This housing joins a reducer to its servo motor and carries the reducer's input shaft. Datum: the joint face toward the reducer; depths run toward the motor.

- Reducer: 129.5 across, with a 99.48 spigot entering 4 mm. A gasket, 0.5 thick as clamped, lies between the joint faces. Eight M8 screws on a 114 circle enter 15 mm. Eighteen loose pins on a 93 circle end at depth 4 and must not creep out. A lever must part the joint.
- Shaft seal: 60 outside, from 3 to 10.
- Ball bearing: 62 outside, from 33 to 45, held both ways. Its load turns with the shaft: 320 N, 950 N at peak.
- Motor: face at 57, pilot 110 h7 x 3, four M8 screws on a 145 circle entering 15 mm. Its nose, 55 across, reaches in to depth 50.5, and the screw heads round it, 83 across, to 51.8. Its shaft is keyed into the input shaft, which centres it. It weighs 7.3 kg and reacts 21.5 N m.
- Width: 155 at most.
- Grease on the reducer side. 3,000 a year.

Twelve threads need thick metal, which pressure casting fills with pores. Gravity die casting in A356 gives sound walls, and 3,000 a year pays for a steel mould.

A central hub holds seal and bearing. The bearing seat is 61.98, a press fit with retaining compound, because a load that turns with the shaft would make a loose outer ring creep. The press alone isn't enough: aluminium outgrows the steel ring, and about 34 degrees of warming use up the 0.02. From there on the compound holds the ring. A 56 mm shoulder stops the ring on one side and a snap ring on the other.

A deep pocket round the hub opens toward the motor and widens that way, so the core draws out. It leaves about 7 mm round the bearing and 16 mm outside for the M8 threads.

The floor at 4.5 keeps the loose pins in, with 0.5 to spare. The motor's seat is bored to 110.05: the shaft already centres the motor, and a tight pilot would fight it. The motor end is 130 square, which gives the four screws their corners.

The model, in FreeCAD:

```python
"""Adapter. Its z = 0 is the joint face toward the reducer, and z runs toward the motor.

Names in _AT are stations from the reducer's output face; the joint face lies at 63 there.
"""

import math
import FreeCAD as App
import Part
from FreeCAD import Vector

LIGHT_PRESS = 0.02  # of a hardened ring, or of a bearing's seat
LEAD_IN = 0.5
PITCH = {3: 0.5, 4: 0.7, 5: 0.8, 8: 1.25}
TAP_DRILL = {3: 2.5, 4: 3.3, 5: 4.2, 8: 6.8}
INPUT_BEARING = (40, 62, 12)  # 6908
INPUT_SEAL = (45, 60, 7)
CIRCLIP = {17: (1, 16.2, 3.8, 2.3, 1.7, 3.3), 30: (1.5, 28.6, 5, 3.5, 2, 4.2), 40: (1.75, 37.5, 6, 4.4, 2.5, 5.6), 62: (1.5, 63.2, 0, 2.3, 0, 14)}  # DIN 471, and a snap ring SB 62: thickness, groove, lug, back, hole, gap
CIRCLIP_PLAY = 0.1
BODY_D = 129.5
CASING_L = 25
BOLTS, BOLT_PCD, BOLT_PHASE = 8, 114, 22.5
PRY_W, PRY_DEPTH, PRY_REACH, PRY_R = 10, 1.5, 6, 3.5  # two slots for a lever, at the joint toward the reducer
REGISTER_D = 99.5
JOINT_GASKET_T = 0.5
SPIGOT_END_AT = 30.5
RING_PIN_L = 36
RING_AT, RING_L = CASING_L + JOINT_GASKET_T, 37
RING_PIN_AT = SPIGOT_END_AT + 0.5
ADAPTER_AT = RING_AT + RING_L + JOINT_GASKET_T
SQUARE_AT, MOTOR_AT = 96, 120
MOTOR_W, ADAPTER_CORNER_D = 130, 160
MOTOR_PCD, MOTOR_PILOT_D, MOTOR_PILOT_H = 145, 110, 3  # standard face of a 130 mm servo motor
MOTOR_SEAT_D = MOTOR_PILOT_D + 0.05  # F8 on the standard h7 pilot: the motor centres itself by its shaft before it is bolted
BOLT_THREAD_L = 18
ADAPTER_HUB_D, ADAPTER_FLOOR_AT = 74, RING_PIN_AT + RING_PIN_L + 0.5
INPUT_SEAL_AT, INPUT_BEARING_AT, ADAPTER_HUB_END_AT = 66, 96, 112.5
INPUT_BEARING_END_AT = INPUT_BEARING_AT + INPUT_BEARING[2]
INPUT_SEAT_D = INPUT_BEARING[1] - LIGHT_PRESS  # N7, with retaining compound: the load turns with the shaft, so it runs round the outer ring
ADAPTER_LIP_D, ADAPTER_ROOM_D = 56, 90
ORIGIN, Z_AXIS = Vector(0, 0, 0), Vector(0, 0, 1)


def polar(radius, angle):
    return Vector(radius * math.cos(math.radians(angle)), radius * math.sin(math.radians(angle)), 0)


def on_circle(diameter, count, phase=0):
    return [polar(diameter / 2, phase + k * 360 / count) for k in range(count)]


def since(station, points):
    """A contour that is given in stations, moved so that this station is z = 0."""
    return [(d, z - station, *edge) for d, z, *edge in points]


def contour(points, bore=False):
    """The corners of a turned contour in the XZ plane, with its chamfers worked in."""
    line = [Vector(p[0] / 2, 0, p[1]) for p in points]
    face = Vector(1 if bore else -1, 0, 0)
    around = [line[0] + face, *line, line[-1] + face]
    corners = []
    for before, corner, after, (_, _, *edge) in zip(around, line, around[2:], points):
        corners += [corner + (v - corner).normalize() * edge[0] for v in (before, after)] if edge else [corner]
    return corners


def rounded(corners, radius):
    """A closed wire through these corners, each rounded with this radius."""
    arcs = []
    for before, corner, after in zip(corners[-1:] + corners, corners, corners[1:] + corners[:1]):
        u, v = (before - corner).normalize(), (after - corner).normalize()
        half = u.getAngle(v) / 2
        reach = radius / math.tan(half)
        middle = corner + (u + v).normalize() * (radius / math.sin(half) - radius)
        arcs.append((corner + u * reach, middle, corner + v * reach))
    edges = []
    for previous, arc in zip(arcs[-1:] + arcs, arcs):
        edges += [Part.makeLine(previous[2], arc[0]), Part.Arc(*arc).toShape()]
    return Part.Wire(edges)


def section(outside, bore, radius=0):
    """The half section of a turned shape, to revolve about z; radius rounds all its corners."""
    corners = contour(outside) + contour(bore, True)[::-1]
    return Part.Face(rounded(corners, radius) if radius else Part.makePolygon(corners + corners[:1]))


def drill_depth(size, thread_length):
    return thread_length + 2.5 * PITCH[size]


def tapped_hole(size, length):
    """A blind tapped hole that opens at z = 0 and runs toward +z."""
    core, depth = TAP_DRILL[size], drill_depth(size, length)
    thread = Part.makeCylinder(size / 2, length)
    drill = Part.makeCylinder(core / 2, depth)
    tip = Part.makeCone(core / 2, 0, 0.18 * core, Vector(0, 0, depth))
    return thread.multiFuse([drill, tip]).removeSplitter()


def circlip_groove(size, at):
    """The cutter of a groove whose ring bears on the face at this station, from behind."""
    thickness, groove, *_ = CIRCLIP[size]
    return Part.makeCylinder(groove / 2, thickness + CIRCLIP_PLAY, Vector(0, 0, at))


def pry_slots():
    slot = Part.makeBox(2 * PRY_REACH + 2 * PRY_R, PRY_W, PRY_DEPTH, Vector(BODY_D / 2 - PRY_REACH, -PRY_W / 2, 0))
    slot = slot.makeFillet(PRY_R, [e for e in slot.Edges if e.BoundBox.ZLength > PRY_DEPTH / 2])
    return [slot, slot.rotated(ORIGIN, Z_AXIS, 180)]


BOLT_HOLES = on_circle(BOLT_PCD, BOLTS, BOLT_PHASE)
MOTOR_HOLES = on_circle(MOTOR_PCD, 4, 45)
ADAPTER_L = MOTOR_AT - ADAPTER_AT
ADAPTER_OUTSIDE = since(ADAPTER_AT, [(BODY_D, ADAPTER_AT, 0.3), (BODY_D, SQUARE_AT, 0.8), (ADAPTER_CORNER_D, SQUARE_AT), (ADAPTER_CORNER_D, MOTOR_AT, 0.6)])
ADAPTER_HUB = since(ADAPTER_AT, [(ADAPTER_HUB_D, ADAPTER_AT), (ADAPTER_HUB_D + 0.6, ADAPTER_FLOOR_AT, 1.5)])  # as cast
ADAPTER_REGISTER = since(ADAPTER_AT, [(REGISTER_D, ADAPTER_AT, LEAD_IN), (REGISTER_D, ADAPTER_FLOOR_AT)])
ADAPTER_SEAL_SEAT = since(ADAPTER_AT, [(INPUT_SEAL[1], ADAPTER_AT, 0.8), (INPUT_SEAL[1], INPUT_SEAL_AT + INPUT_SEAL[2]), (ADAPTER_LIP_D, INPUT_SEAL_AT + INPUT_SEAL[2])])
ADAPTER_BEARING_SEAT = since(ADAPTER_AT, [(ADAPTER_LIP_D, INPUT_BEARING_AT), (INPUT_SEAT_D, INPUT_BEARING_AT), (INPUT_SEAT_D, ADAPTER_HUB_END_AT, LEAD_IN)])
ADAPTER_PILOT = since(ADAPTER_AT, [(ADAPTER_ROOM_D, ADAPTER_HUB_END_AT), (ADAPTER_ROOM_D, MOTOR_AT - MOTOR_PILOT_H - 1), (MOTOR_SEAT_D, MOTOR_AT - MOTOR_PILOT_H - 1), (MOTOR_SEAT_D, MOTOR_AT, LEAD_IN)])
ADAPTER_POCKET = since(ADAPTER_AT, [(97, 79), (98, 86), (104, 93), (107, MOTOR_AT + 10)]), since(ADAPTER_AT, [(78, 79), (73, MOTOR_AT + 10)])  # as cast, round the hub

adapter = section(ADAPTER_HUB + ADAPTER_REGISTER[::-1] + ADAPTER_OUTSIDE, ADAPTER_SEAL_SEAT + ADAPTER_BEARING_SEAT + ADAPTER_PILOT).revolve(ORIGIN, Z_AXIS, 360)
adapter = adapter.cut(section(*ADAPTER_POCKET, radius=4).revolve(ORIGIN, Z_AXIS, 360))
adapter = adapter.cut(circlip_groove(62, INPUT_BEARING_END_AT - ADAPTER_AT))
adapter = adapter.common(Part.makeBox(MOTOR_W, MOTOR_W, 3 * ADAPTER_L, Vector(-MOTOR_W / 2, -MOTOR_W / 2, -ADAPTER_L)))
bolt_hole = tapped_hole(8, BOLT_THREAD_L)
adapter = adapter.cut([bolt_hole.translated(p) for p in BOLT_HOLES])
adapter = adapter.cut([Part.makeCylinder(8 / 2, 2 * ADAPTER_L, p) for p in MOTOR_HOLES])
adapter = adapter.cut(pry_slots())

result = adapter.removeSplitter()
Part.show(result)
```
